- Keeps a planet carrier from sliding off the rear end of an air motor's output shaft.
- Shaft end and the carrier's splined face are flush at z = 0, with z counted rearward. The carrier's spline teeth lie between 30.9 and 32.75 mm diameter.
- An M6 screw with a 10 mm head enters the shaft on the axis.
- The recess around it is 33 mm in diameter. Other washers turn past from z = 3.5 mm.
- A pull on the shaft brings 1,900 N from the carrier's teeth to the screw head.
- Greased, at up to 80 °C; 300 a year.

The pull acts at the washer's rim and the screw holds its middle, so it bends like a small plate. Across a diameter the moment is about 6.6 N m. At 3 mm thick the section gives some 170 MPa on average. The hole's edge takes more than twice that, about 400 MPa, which quenched and tempered 42CrMo4 bears: it yields at 650 MPa or more. At half that thickness both stresses would be four times as much.

The 3 mm also leave 0.5 mm to the washers that pass behind. The outside is 32.8 mm, which covers the ends of the carrier's teeth and drops into the 33 mm recess with 0.1 mm all round. A 6.6 mm hole clears the screw.

It is a plain ring turned from quenched and tempered 42CrMo4 bar, with 0.3 mm chamfers on all edges so that no burr holds it off the flush faces.

CAD program (FreeCAD, mm):

```python
"""End washer."""

import FreeCAD as App
import Part
from FreeCAD import Vector

EDGE = 0.3
SCREW_HOLE = 6.6
END_WASHER_D = 32.8
END_WASHER_T = 3


def bush(bore, outside, length, edge=EDGE):
    ring = Part.makeCylinder(outside / 2, length).cut(Part.makeCylinder(bore / 2, length))
    rims = [e for e in ring.Edges if isinstance(e.Curve, Part.Circle)]
    return ring.makeChamfer(edge, rims)


bore = SCREW_HOLE
outside = END_WASHER_D
length = END_WASHER_T
edge = EDGE

result = bush(bore, outside, length, edge)
Part.show(result)
```
